Two square steel tubes, 90 × 90 × 5 mm, carry the deck of an electric truck. They butt against the front wall of its housing, which is only 5 mm thick, and are welded there. Design the stiffener for the corner under each tube; two stand side by side under every tube.

- Datum: the corner between the tube's underside and the wall.
- The wall goes on for 145 mm below the tube and ends there.
- The tube's underside is free for 400 mm from the wall.
- Each tube brings a bending moment of up to 0.8 kNm, bumps included.
- Welded and painted with the chassis, close to the floor.
- 160 a year.

Without help, the moment enters the wall over the tube's own height: 0.8 kNm / 0.09 m = 8.9 kN of push and pull on a 5 mm sheet. Taking the corner down to the wall's lower edge makes the joint 235 mm deep, and the force falls to about 3.4 kN.

So the gusset uses all 145 mm of wall. It runs 275 mm along the tube, which spreads the moment over a long weld. Its blunt end is still a hard point, but 0.8 kNm stresses the tube there to only about 18 MPa, against the 50 MPa or so that the end of such a weld stands for two million bumps. The free edge slopes from a 40 mm wide foot to a 48 mm high end.

The material is 10 mm S235, laser-cut flat and welded on two edges. The outline has no left or right hand, so one part fits all four places. Its inner corner is cut off by 15 × 15 mm. A sharp one would run into the weld between tube and wall, a bead of about 4 mm, and hold the plate about that far off one of the two.

The part in build123d (millimetres):

```python
"""Gusset."""

from functools import cache
from build123d import *

X, Y, Z = Vector(1, 0, 0), Vector(0, 1, 0), Vector(0, 0, 1)
ADD = Mode.ADD
RAIL = 90
DECK_TOP = 310
DECK_UNDER = DECK_TOP - RAIL
THICK = 10
GUSSET_L = 275
BOTTOM = 75
CORNER_CUT = 15  # clears the weld between tube and wall


def outline(corners, plane=Plane.XY):
    """A closed outline through corners (u, v) or (u, v, radius)."""
    with BuildSketch() as sketch:
        Polygon(*[c[:2] for c in corners], align=None)
        for u, v, radius in (c for c in corners if len(c) > 2):
            fillet(sketch.vertices().sort_by_distance((u, v, 0))[0], radius)
    return plane * sketch.sketch


def prism(corners, span, axis="z", mode=ADD):
    """Extrudes an outline, drawn in (x, y), (x, z) or (y, z), over a span of the third axis."""
    plane, way = {"z": (Plane.XY.offset(span[0]), Z), "y": (Plane.XZ.offset(-span[0]), Y), "x": (Plane.YZ.offset(span[0]), X)}[axis]
    extrude(outline(corners, plane), span[1] - span[0], dir=way, mode=mode)


@cache
def make_gusset():
    with BuildPart() as part:
        prism([(CORNER_CUT, 0), (0, -CORNER_CUT), (0, BOTTOM - DECK_UNDER), (40, BOTTOM - DECK_UNDER), (GUSSET_L, -48), (GUSSET_L, 0)], (0, THICK))
    return part.part


result = make_gusset()
```
